This part roofs the docking bay of a floor robot's washing station and carries what stands above. Datum: station floor, centre plane, y rearward; mm.

It stands on the base at z 31, held at (±182,98) and (±146,180). The parked robot fills a 171 radius about (0,-11), up to z 127. Skins leave x ±187 and y 211; the fascia ends at y 30.

Over the basin: nozzles, 8 wide, at (±61,174) and (100,174); waste pipe, 11.6, at (0,179); probe, 8, at (-37,180); dryer outlet, 30x14, at (0,197), ears ±32. Charging contacts pass the back wall at x ±22, z 74, held at y 179; a 16x8 beacon at z 71.

On top: mains supply (-129,76), (-7,76); control board (24/108,50/98); pumps (±28,111/149); fascia ears (±118,40); 5 mm mains lead through (-143,114,175). The tank tub's underside, z 259, rests at (±150,56) and (±104,132) with 75 N of full tanks. Wet below. 100,000 yearly.

One moulding can be ceiling, splash wall and equipment shelf. Mains equipment stands on it, so it is flame-retardant ABS, 3 mm thick.

The roof is at z 152, which leaves 22 mm over the robot's highest point. The rear corners have a 120 mm radius and follow the round robot. Behind the bay the roof drops to a step at z 56, so that nozzles, waste pipe and probe reach the basin with short stems.

Four hollow posts, 18 mm wide at the foot, carry the tank tub; they are cored from below to walls of about 1.8 mm. Bosses 5 mm high keep the bought units off the surface. An 8 mm dam at y 104 stands between the pumps and the electrics, and a fork holds the mains lead. The dam runs to the roof's edges, at x ±166, so that a leak falls off behind it: if it ended at x ±135, 31 mm short on each side, water could run round it to the mains supply. Its ends are cut to the slant of the edges, since water would creep along a ledge left there. Its back face, at y 104.8, clears the left beacon's lead, which goes over the edge just behind it.

The walls have draft for a core that fills the bay. At the mouth they flare, so that core and cavity shut on a 3 degree lean. One slide forms the windows for contacts and beacon.

CAD program (CadQuery, mm):

```python
"""Bay liner."""

import math
import cadquery as cq

SIDES = (1, -1)  # the robot's left (+x) and right
DRAFT = 0.6
WALL = 3.0  # the liner's walls, roof and step
THIN = 2.0  # its screw flanges, and the tops of the hollow posts
SHUT_OFF = 3  # degrees of lean where the halves of a mould shut on each other
SEAM = 0.2
BOSS, PILOT, CLEAR = 6.2, 2.3, 3.2  # for 2.9 thread-forming screws
PILOT_DRAFT = 0.55
PLINTH = 31
FASCIA_BACK = 30
BAY_HALF = 178
SUMP = (0, 179)
NOZZLE_Y, VENT_X = 174, 100
PROBE_AT = (-37, 180)
MAINS_D, MAINS_GUIDE = 5, (-143, 114, 175)
LINER_BACK, LINER_R, ROOF, STEP_TOP = 166.5, 120, 152, 56
FLARE, FLARE_Y = 5.3, 37
STEP = (140, 100, 209, 40)  # half width, front, back, corner
LINER_SCREWS = [(s * x, y) for s in SIDES for x, y in ((182, 98), (146, 180))]
FASCIA_SCREWS = [(s * 118, 40) for s in SIDES]
WELL_POSTS = [(s * x, y) for s in SIDES for x, y in ((150, 56), (104, 132))]
STAND = 5  # height of the bosses that carry bought units and boards
SUPPLY_AT, SUPPLY_EARS = (-68, 76), [(-61, 0), (61, 0)]
CONTROL_AT = (66, 74)
CONTROL_HOLES = [(x, y) for x in (-42, 42) for y in (-24, 24)]
PUMPS_AT, PUMP_EARS = [(28, 130), (-28, 130)], [(0, -19), (0, 19)]
DRYER_AT = (0, 197)
DRYER_EARS = [(-32, 0), (32, 0)]
CONTACT_X = 22
LEAF_SCREW_Y = 179
LEAF_W = 8
WELL_FLOOR = 262
PAD_X = 61


def tan(degrees):
    return math.tan(math.radians(degrees))


def about(origin, places):
    return [(origin[0] + x, origin[1] + y) for x, y in places]


def at(z):
    """A level workplane at a height."""
    return cq.Workplane("XY", origin=(0, 0, z))


def rounded(w, h, r):
    return cq.Sketch().rect(w, h).vertices().fillet(r)


def discs(d, places, start, end, draft=0.0):
    """Round pins along z that narrow from start to end by the draft."""
    return at(start).pushPoints(places).circle(d / 2).extrude(end - start, taper=draft)


def bosses(body, places, root, floor):
    """Add screw bosses. The pilot is cored down to the floor named."""
    tip = root + STAND
    body = body.union(discs(BOSS + 2 * STAND * tan(DRAFT), places, root, tip, DRAFT))
    return body.cut(discs(PILOT, places, tip, floor, PILOT_DRAFT))


def posts(body, places, foot, top, d, tip=9):
    """Add tall posts, cored from below, with a screw's pilot in the tip."""
    return (
        body.union(discs(d, places, foot + 2, top - tip + THIN, 1))
        .union(discs(BOSS + 0.4, places, top - tip + THIN, top, DRAFT))
        .cut(discs(d - 3.6, places, foot, top - tip, 1))
        .cut(discs(PILOT, places, top, top - tip, PILOT_DRAFT))
    )


def bay(inset=0.0):
    """The liner's body, open to the front: the bay, and a low step behind it over the tray."""
    x, y = BAY_HALF + 3.5 - inset, LINER_BACK + 1.3 - inset
    room = (
        cq.Sketch()
        .push([(0, (y - 10) / 2)])
        .rect(2 * x, y + 10)
        .reset()
        .vertices(">Y")
        .fillet(LINER_R - inset)
    )
    main = at(PLINTH).placeSketch(room).extrude(ROOF - inset - PLINTH, taper=DRAFT)

    half, front, back, r = STEP
    step = (
        at(PLINTH)
        .pushPoints([(0, (front + back) / 2)])
        .placeSketch(rounded(2 * (half - inset), back - front - 2 * inset, r - inset))
        .extrude(STEP_TOP - inset - PLINTH, taper=DRAFT)
    )
    if inset:
        main = main.faces(">Z").edges().fillet(inset / 2)
        step = step.faces(">Z").edges().fillet(inset / 2)

    # behind the fascia its mouth flares toward the floor, so that the core leans where it shuts on the cavity
    corner = FLARE_Y - inset * tan(22.5)
    mouth = [(x + FLARE, -10), (x + FLARE, corner), (x - FLARE, corner + 2 * FLARE)]
    flare = (
        at(PLINTH)
        .polyline(mouth + [(-u, v) for u, v in mouth[::-1]])
        .close()
        .extrude(ROOF - inset - PLINTH, taper=SHUT_OFF)
    )
    return main.union(step).union(flare)


# the shell, with its screw flanges
flanges = (
    at(PLINTH)
    .pushPoints([(x - math.copysign(6.5, x), y) for x, y in LINER_SCREWS])
    .placeSketch(rounded(22, 11, 3))
    .extrude(THIN)
)
front = FASCIA_BACK + SEAM
behind_fascia = (
    at(PLINTH)
    .center(0, (front + 300) / 2)
    .rect(600, 300 - front)
    .extrude(300 - PLINTH, taper=DRAFT)
)
liner = bay().union(flanges).cut(bay(WALL)).intersect(behind_fascia)
liner = liner.cut(discs(CLEAR, LINER_SCREWS, PLINTH, PLINTH + THIN))

# posts and bosses
liner = posts(liner, WELL_POSTS, ROOF - WALL, WELL_FLOOR - WALL, 18)
units = (
    about(SUPPLY_AT, SUPPLY_EARS)
    + about(CONTROL_AT, CONTROL_HOLES)
    + [ear for place in PUMPS_AT for ear in about(place, PUMP_EARS)]
)
liner = bosses(liner, units + FASCIA_SCREWS, ROOF, ROOF - WALL)
liner = bosses(
    liner,
    [(s * CONTACT_X, LEAF_SCREW_Y) for s in SIDES] + about(DRYER_AT, DRYER_EARS),
    STEP_TOP,
    STEP_TOP - WALL,
)

# the dryer's opening, with a wall round it that is thinner toward its tip
fence = (
    at(STEP_TOP)
    .pushPoints([DRYER_AT])
    .placeSketch(rounded(35, 19, 2))
    .extrude(STAND, taper=DRAFT)
    .cut(
        at(STEP_TOP + STAND)
        .pushPoints([DRYER_AT])
        .placeSketch(rounded(31, 15, 1))
        .extrude(-STAND, taper=DRAFT)
    )
)
liner = liner.union(fence).cut(
    at(STEP_TOP).pushPoints([DRYER_AT]).placeSketch(rounded(30.9, 14.9, 0.95)).extrude(-WALL)
)

# holes in the step
for d, places in (
    (11.8, [SUMP]),
    (8.3, [(x, NOZZLE_Y) for x in (PAD_X, -PAD_X, VENT_X)]),
    (8.2, [PROBE_AT]),
):
    liner = liner.cut(discs(d, places, STEP_TOP, STEP_TOP - WALL))

# a fork that keeps the mains lead off the roof's edge, and away from all others
x, y, z = MAINS_GUIDE
fork_top = z + MAINS_D
fork = (
    at(ROOF)
    .center(x, y)
    .rect(12, 2.4)
    .extrude(fork_top - ROOF, taper=DRAFT)
    .union(
        at(ROOF)
        .pushPoints([(x + 5, y), (x - 5, y)])
        .rect(1.6, 10)
        .extrude(fork_top - ROOF, taper=DRAFT)
    )
)
slot = (
    at(fork_top)
    .center(x, y)
    .rect(MAINS_D + 0.3, 6)
    .extrude(z - MAINS_D / 2 - 0.1 - fork_top, taper=DRAFT)
)
liner = liner.union(fork).cut(slot)

# a dam between the pumps and the electrics; its ends follow the roof's edges, so that no water runs round them
dam = (
    at(ROOF)
    .polyline([(-166.5, 103), (166.5, 103), (165.5, 104.8), (-165.5, 104.8)])
    .close()
    .extrude(8, taper=DRAFT)
)
liner = liner.union(dam)

# windows in the back wall
windows = (
    cq.Workplane("XZ", origin=(0, LINER_BACK + 3, 0))
    .pushPoints([(s * CONTACT_X, 74) for s in SIDES])
    .rect(LEAF_W + 2, 13)
    .extrude(6)
)
middle_window = (
    cq.Workplane("XZ", origin=(0, LINER_BACK + 3, 0)).center(0, 71).rect(16, 8).extrude(6)
)
result = liner.cut(windows).cut(middle_window)
```
